Between a servo's gear chamber and its electrics, this middle plate closes a cover's 40.2 × 76.2 × 1.2 rebate, flush at z = 0, and carries motor heat into it; 3,000 a year. From the case's middle, in mm (x, y), 2.5 dowels stand at (±15.7, 4.3), M2 screws at (±16.1, −9.7) and (±13.2, 31.3), and gear pins of 4 at (0, −4) and 3 at (3.94, −21.05), with shims seated at z = −2.1 and 1.4. At (0, 17) sit a floating 19 × 5 bearing, z −7.5 to −2.5, under 760 N, and an M7 potentiometer from z = −13.5, with a 10 hexagon nut and a 1.5 tab 5.6 from its axis toward +x; a 27.7 motor, its front edge rounded 0.9, with a 10 boss and two M2.5 screws 16 apart along y meets z = −6 at (−3.66, −19.83). A circuit board stands at z = −22 on M2.5 screws at (−13.2, 25.5) and (13.5, −1.7), and an output dog, 18° wide, radius 13.8, z 2 to 6.5, must stop 155° either side of −y with 11.8 N m. The first gear wheel, 28.1 across, turns on the 4 pin from z = −1.8 to 1.2. Behind z = 0 the plate passes through a soft sponge gasket, 36.6 × 72.6 inside, into a housing, 38 × 74 inside with corner ribs 0.5 high.

One piece has to align bearing, pins, motor and sensor and conduct heat, so A380 is die-cast, and its locating bores and stop flanks are then cut from the front in one set-up. Bearing seat, potentiometer hole, pin holes and stop flanks thereby share one reference.

The bearing seat is 19.01 mm, with 0.2 mm behind the outer ring, so closing the case can't load the bearing axially. One dowel has a round hole and the other a slot, which avoids fighting over their spacing.

The stop is a lug 32° wide, opposite the dog's middle position: 180 − 16 − 9 = 155° each way. About 1,010 N on 3.2 × 3.9 mm gives 80 MPa. It joins the outer rim for support.

A saddle, 3.6 mm thick at its root, follows the motor's can over about 110° back to z = −30. Its draft opens the gap from 0.15 mm at the root to about 1 mm at the end, and thermal paste fills it. Two cast posts carry the board, which saves separate spacers. The plate itself is 3.5 mm thick.

CAD program (FreeCAD, mm):

```python
"""Gear deck."""

import math

import FreeCAD as App
import Part
from FreeCAD import Vector


def polar(centre, length, angle):
    """The point at that length and angle from centre."""
    return centre[0] + length * math.cos(math.radians(angle)), centre[1] + length * math.sin(math.radians(angle))


def lean(height, angle):
    """How far a face with that draft leans over its height."""
    return height * math.tan(math.radians(angle))


LEAD_IN = 0.3  # chamfer at the mouths of seats and holes
M2_5 = (2.5, 0.45)
DRILL_POINT = 140
STOCK, CAST_FILLET = 0.4, 0.6  # machining stock and inside corners of the castings
CASE_W, CASE_L, CASE_CORNER, CASE_CROWN = 42, 78, 14, 60
CORNER_X = CASE_W / 2 - CASE_CORNER
CORNER_Y = CASE_L / 2 - CASE_CROWN + math.sqrt((CASE_CROWN - CASE_CORNER) ** 2 - CORNER_X ** 2)
OUTPUT = (0, 17)
TRAVEL = 300
STAGES = {1: (0.5, 10, 55, 0.4), 2: (0.5, 15, 55, 0.3), 3: (0.7, 11, 39, 0.35), 4: (1, 10, 32, 0.4)}
ZIGZAG = 13  # end pin and motor lie this many degrees to either side of the centre line
CENTRES = {n: module * (pinion + wheel) / 2 for n, (module, pinion, wheel, _) in STAGES.items()}
CENTRE_PIN = polar(OUTPUT, CENTRES[4], -90)
END_PIN = polar(CENTRE_PIN, CENTRES[3], -90 + ZIGZAG)
MOTOR = polar(CENTRE_PIN, CENTRES[1], -90 - ZIGZAG)
CENTRE_PIN_D = 4
END_PIN_D = 3
RUNNING_PLAY = 0.03
SHIM_T = 0.3
FIRST_Z = -1.8
SECOND_Z = 1.7
REAR_BEARING_D = 19
REAR_BEARING_Z = -7.5
REAR_SEAT = REAR_BEARING_D + 0.01
REAR_FLOAT = 0.2  # room behind its outer ring, so that closing the case can't jam the bearings
REAR_SEAT_FLOOR = REAR_BEARING_Z - REAR_FLOAT
STOP_ANGLE = TRAVEL / 2 + 5  # to each side of mid travel
DOG_ANGLE = 9
LUG_TOP, LUG_REACH, LUG_ANGLE, LUG_STOCK, LUG_DRAFT = 5.9, 18, 180 - STOP_ANGLE - DOG_ANGLE, 4, 2  # the flanks' stock in degrees
LUG_CORE_D, LUG_CORE_R, LUG_CORE_Z = 3, 14.5, -0.5  # the lug's foot is cored from behind
REBATE_INSET, REBATE_PLAY, RIM_Z = 0.9, 0.1, 1.2  # the deck's lip beds in it all round, flush with the cover's back
DECK_INSET, DECK_BACK, DECK_FLOOR, DECK_RIM, DECK_DRAFT = 2.75, -6, -2.5, 1.8, 2
LIP_INSET, FACED_INSET = REBATE_INSET + REBATE_PLAY, DECK_INSET + DECK_RIM + 0.3
DECK_SCREWS = [(side * x, y) for x, y in ((16.1, -9.7), (13.2, 31.3)) for side in (-1, 1)]
DECK_SCREW_BOSS = 4
DECK_SCREW_HOLE = 2.2
DOWELS = [(side * 15.7, 4.3) for side in (-1, 1)]
DOWEL_BOSS = 5
DOWEL_D = 2.5
DOWEL_HOLE, DOWEL_SLOT = DOWEL_D + RUNNING_PLAY, 3  # in the deck the first has a reamed hole, the second a slot
WALL_BOSSES = [(centre, DECK_SCREW_BOSS) for centre in DECK_SCREWS] + [(centre, DOWEL_BOSS) for centre in DOWELS]
CUP_D, CUP_BACK, CUP_WALL, NUT_ROOM = 22, -13.5, 2, 16
CRESCENT_D, CRESCENT_TOP, WHEEL_ROOM = 28, 1, 30.5  # carries the lug round the bearing, under the dog and clear of the first wheel
DECK_BOSSES = [(CENTRE_PIN, CENTRE_PIN_D, 7.5, FIRST_Z - SHIM_T), (END_PIN, END_PIN_D, 5.6, SECOND_Z - SHIM_T)]  # centre, pin, diameter, face
POSTS, POST_D, POST_THREAD_L, POST_HOLE_L = [(-13.2, 25.5), (13.5, -1.7)], 5, 6, 8
SADDLE_R, SADDLE_T, SADDLE_ANGLE, SADDLE_BACK = 14, 3.6, 55, -30  # lies along the motor's can and takes its heat; the angle is half its arc
MOTOR_BOSS_D = 10
MOTOR_SCREW_R = 8
MOTOR_BORE = MOTOR_BOSS_D + RUNNING_PLAY
MOTOR_SCREWS = [polar(MOTOR, MOTOR_SCREW_R, angle) for angle in (90, -90)]
MOTOR_SCREW_HOLE, MOTOR_SCREW_SINK = 2.7, 5
POT_BUSH = 7
POT_HOLE = POT_BUSH + RUNNING_PLAY  # in line with the bearing's seat
POT_TAB_R = 5.6
POT_TAB_HOLE = 1.6
BOARD_Z = -22


def outline(arcs, z, inset=0):
    """A closed wire at height z through arcs (centre, radius, start, end), with lines where they don't meet.

    It runs counter-clockwise; hollow arcs run clockwise.
    """
    curves = []
    for centre, radius, start, end in arcs:
        r = radius - math.copysign(inset, end - start)
        curves.append([Vector(*polar(centre, r, angle), z) for angle in (start, (start + end) / 2, end)])
    edges = []
    for before, points in zip(curves[-1:] + curves[:-1], curves):
        if before[2].distanceToPoint(points[0]) > 1e-6:
            edges.append(Part.LineSegment(before[2], points[0]).toShape())
        edges.append(Part.Arc(*points).toShape())
    return Part.Wire(edges)


def case_outline(inset=0):
    """Straight sides, crowned ends and large corners, set in by inset."""
    turn = 90 - math.degrees(math.asin(CORNER_X / (CASE_CROWN - CASE_CORNER)))
    crown_y = CASE_L / 2 - CASE_CROWN
    corner, crown = CASE_CORNER - inset, CASE_CROWN - inset
    return [
        ((CORNER_X, CORNER_Y), corner, 0, turn),
        ((0, crown_y), crown, turn, 180 - turn),
        ((-CORNER_X, CORNER_Y), corner, 180 - turn, 180),
        ((-CORNER_X, -CORNER_Y), corner, 180, 180 + turn),
        ((0, -crown_y), crown, 180 + turn, 360 - turn),
        ((CORNER_X, -CORNER_Y), corner, 360 - turn, 360),
    ]


def turned(centre, *profile):
    """A solid of revolution about a vertical axis through points (diameter, z)."""
    x, y = centre
    points = [Vector(x + d / 2, y, z) for d, z in profile]
    face = Part.Face(Part.makePolygon(points + points[:1]))
    return face.revolve(Vector(x, y, 0), Vector(0, 0, 1), 360)


def bored(centre, d, mouth, floor, chamfer_by=LEAD_IN):
    """A hole from z = mouth to z = floor with a chamfered mouth."""
    way = math.copysign(1, floor - mouth)
    return turned(centre, (0, mouth), (d + 2 * chamfer_by, mouth), (d, mouth + way * chamfer_by), (d, floor), (0, floor))


def tapped(centre, d, pitch, mouth, thread, depth):
    """A blind tapped hole: the thread at its major diameter, then the tap drill."""
    drill = d - pitch
    point = lean(drill / 2, 90 - DRILL_POINT / 2)
    return turned(centre, (0, mouth), (d, mouth), (d, mouth + thread), (drill, mouth + thread),
                  (drill, mouth + depth), (0, mouth + depth + point))


def drafted(centre, d, tip, root, angle):
    """A round boss or core pin, d across at z = tip, that thickens toward z = root."""
    height = abs(root - tip)
    return Part.makeCone(d / 2, d / 2 + lean(height, angle), height, Vector(*centre, tip), Vector(0, 0, math.copysign(1, root - tip)))


def tapered(arcs, root, tip, angle):
    """The outline at z = root, extruded up or down to z = tip with that draft."""
    return Part.makeLoft([outline(arcs, root), outline(arcs, tip, lean(abs(tip - root), angle))], True, True)


def prism(arcs, bottom, top):
    """The outline with upright sides."""
    return Part.Face(outline(arcs, bottom)).extrude(Vector(0, 0, top - bottom))


def slot(start, length, d, angle):
    """A slot d wide whose end centres are start and the point at that length and angle from it."""
    return [(polar(start, length, angle), d / 2, angle - 90, angle + 90), (start, d / 2, angle + 90, angle + 270)]


def wall_boss(centre, d):
    """A boss that a web as wide as itself ties to the nearest wall."""
    x, y = centre
    angle = math.degrees(math.atan2(y - max(-CORNER_Y, min(y, CORNER_Y)), x - math.copysign(CORNER_X, x)))
    return slot(centre, d, d, angle)


def level_face(shape, z):
    """The largest face that lies flat at that height."""
    level = [f for f in shape.Faces
             if isinstance(f.Surface, Part.Plane) and abs(f.Surface.Axis.z) > 0.999 and abs(f.CenterOfMass.z - z) < 0.01]
    return max(level, key=lambda f: f.Area)


def inner_edges(face):
    """The edges of all the face's wires but the outer one."""
    outer = face.OuterWire
    return [edge for wire in face.Wires if not wire.isSame(outer) for edge in wire.Edges]


def saddle_plan():
    corner, half = 1.4, SADDLE_ANGLE
    outer_r, inner_r = SADDLE_R + SADDLE_T - corner, SADDLE_R + corner
    outer = half - math.degrees(math.asin(corner / outer_r))
    inner = half - math.degrees(math.asin(corner / inner_r))
    return [
        (MOTOR, SADDLE_R + SADDLE_T, -outer, outer),
        (polar(MOTOR, outer_r, outer), corner, outer, half + 90),
        (polar(MOTOR, inner_r, inner), corner, half + 90, inner + 180),
        (MOTOR, SADDLE_R, inner, -inner),
        (polar(MOTOR, inner_r, -inner), corner, 180 - inner, 270 - half),
        (polar(MOTOR, outer_r, -outer), corner, 270 - half, 360 - outer),
    ]


def deck_skin():
    """The middle plate from behind: its lip, the sensor's cup, two posts for the board and the motor's saddle."""
    skin = prism(case_outline(LIP_INSET), 0, RIM_Z)
    skin = skin.fuse(tapered(case_outline(DECK_INSET), 0, DECK_BACK, DECK_DRAFT))
    skin = skin.fuse(drafted(OUTPUT, CUP_D, CUP_BACK, DECK_BACK, DECK_DRAFT))
    for centre in POSTS:
        skin = skin.fuse(drafted(centre, POST_D, BOARD_Z, DECK_BACK, 1.5))
    skin = skin.fuse(tapered(saddle_plan(), DECK_BACK, SADDLE_BACK, DECK_DRAFT)).removeSplitter()
    return skin.makeFillet(CAST_FILLET, [edge for z in (0, DECK_BACK) for edge in inner_edges(level_face(skin, z))])


def lug_plan():
    """The stop's lug as cast; it runs from the bearing's seat into the rim."""
    corner, half = 0.8, LUG_ANGLE + LUG_STOCK
    reach = LUG_REACH - corner
    turn = half - math.degrees(math.asin(corner / reach))
    return [
        (OUTPUT, LUG_REACH, 90 - turn, 90 + turn),
        (polar(OUTPUT, reach, 90 + turn), corner, 90 + turn, 180 + half),
        (polar(OUTPUT, corner / math.sin(math.radians(half)), 90), corner, 180 + half, 360 - half),
        (polar(OUTPUT, reach, 90 - turn), corner, -half, 90 - turn),
    ]


def lug_stop():
    """The lug above the rim, with its flanks milled."""
    stop = Part.makeCylinder(LUG_REACH, LUG_TOP - RIM_Z, Vector(*OUTPUT, RIM_Z), Vector(0, 0, 1), 2 * LUG_ANGLE)
    stop = stop.rotated(Vector(*OUTPUT, 0), Vector(0, 0, 1), 90 - LUG_ANGLE)
    return stop.common(prism(case_outline(FACED_INSET), RIM_Z, LUG_TOP))


def lug_core():
    pin = drafted(polar(OUTPUT, LUG_CORE_R, 90), LUG_CORE_D, LUG_CORE_Z, DECK_BACK, 3)
    return pin.makeFillet(2 * CAST_FILLET, level_face(pin, LUG_CORE_Z).Edges)


def crescent_plan():
    """The collar under the lug, before the bearing's seat is cored."""
    corner, gap = 1, CENTRES[4]
    reach, room = CRESCENT_D / 2 - corner, WHEEL_ROOM / 2 + corner
    a = math.degrees(math.acos((gap ** 2 + reach ** 2 - room ** 2) / (2 * gap * reach)))
    b = math.degrees(math.acos((gap ** 2 + room ** 2 - reach ** 2) / (2 * gap * room)))
    return [
        (OUTPUT, CRESCENT_D / 2, a - 90, 270 - a),
        (polar(OUTPUT, reach, 270 - a), corner, 270 - a, 270 + b),
        (CENTRE_PIN, WHEEL_ROOM / 2, 90 + b, 90 - b),
        (polar(OUTPUT, reach, a - 90), corner, 270 - b, 270 + a),
    ]


def deck_casting():
    """The middle plate with a lip, a rim, pads, two bosses and the stop's lug in front."""
    recess = tapered(case_outline(DECK_INSET + DECK_RIM), RIM_Z + STOCK, DECK_FLOOR, 5)
    recess = recess.makeFillet(CAST_FILLET, level_face(recess, DECK_FLOOR).Edges)
    for centre, d in WALL_BOSSES:
        recess = recess.cut(tapered(wall_boss(centre, d + 0.4), DECK_FLOOR, RIM_Z + STOCK + 0.1, 5))

    deck = deck_skin().cut(recess)
    deck = deck.fuse(tapered(crescent_plan(), DECK_FLOOR, CRESCENT_TOP, LUG_DRAFT)).removeSplitter()
    deck = deck.makeFillet(CAST_FILLET, inner_edges(level_face(deck, DECK_FLOOR)))
    deck = deck.fuse(tapered(lug_plan(), DECK_FLOOR, RIM_Z, LUG_DRAFT))
    deck = deck.fuse(lug_stop())
    deck = deck.cut(lug_core())
    for centre, _, boss, top in DECK_BOSSES:
        deck = deck.fuse(drafted(centre, boss + 2 * lean(STOCK, 3), top, DECK_FLOOR, 3))
    deck = deck.cut(drafted(OUTPUT, REAR_SEAT + 2 * LEAD_IN, DECK_FLOOR, LUG_TOP, LUG_DRAFT))
    return deck.removeSplitter()


def nut_room():
    """The room in the cup, behind the bearing's seat."""
    shoulder, floor = REAR_SEAT_FLOOR + STOCK, CUP_BACK + CUP_WALL
    room = Part.makeCone(NUT_ROOM / 2, NUT_ROOM / 2 + 0.2, shoulder - floor, Vector(*OUTPUT, floor))
    return room.makeFillet(CAST_FILLET, level_face(room, floor).Edges)


def dowel_slot():
    """It points at the other dowel."""
    x, y = DOWELS[1]
    length = DOWEL_SLOT - DOWEL_HOLE
    return slot((x - length / 2, y), length, DOWEL_HOLE, 0)


deck = deck_casting()
for centre, d, boss, top in DECK_BOSSES:
    deck = deck.cut(bored(centre, d + RUNNING_PLAY, top, DECK_BACK))
deck = deck.cut(bored(OUTPUT, REAR_SEAT, DECK_FLOOR, REAR_SEAT_FLOOR))
deck = deck.cut(nut_room())
for centre, d in ((OUTPUT, POT_HOLE), (polar(OUTPUT, POT_TAB_R, 0), POT_TAB_HOLE)):
    deck = deck.cut(Part.makeCylinder(d / 2, CUP_WALL, Vector(*centre, CUP_BACK)))
deck = deck.cut(Part.makeCylinder(MOTOR_BORE / 2, SECOND_Z - DECK_BACK, Vector(*MOTOR, DECK_BACK)))
for centre in MOTOR_SCREWS:
    deck = deck.cut(bored(centre, MOTOR_SCREW_HOLE, DECK_FLOOR, DECK_BACK, (MOTOR_SCREW_SINK - MOTOR_SCREW_HOLE) / 2))
deck = deck.cut(bored(DOWELS[0], DOWEL_HOLE, RIM_Z, DECK_BACK, 2 * LEAD_IN))
sink = DOWEL_HOLE / 2 + 2 * LEAD_IN  # the slot's mouth has the same chamfer as the hole's
deck = deck.cut(Part.makeCone(0, sink, sink, Vector(*DOWELS[1], RIM_Z - sink)))
deck = deck.cut(prism(dowel_slot(), DECK_BACK, RIM_Z))
for centre in DECK_SCREWS:
    deck = deck.cut(Part.makeCylinder(DECK_SCREW_HOLE / 2, RIM_Z - DECK_BACK, Vector(*centre, DECK_BACK)))
for centre in POSTS:
    deck = deck.cut(tapped(centre, *M2_5, BOARD_Z, POST_THREAD_L, POST_HOLE_L))

result = deck.removeSplitter()
Part.show(result)
```
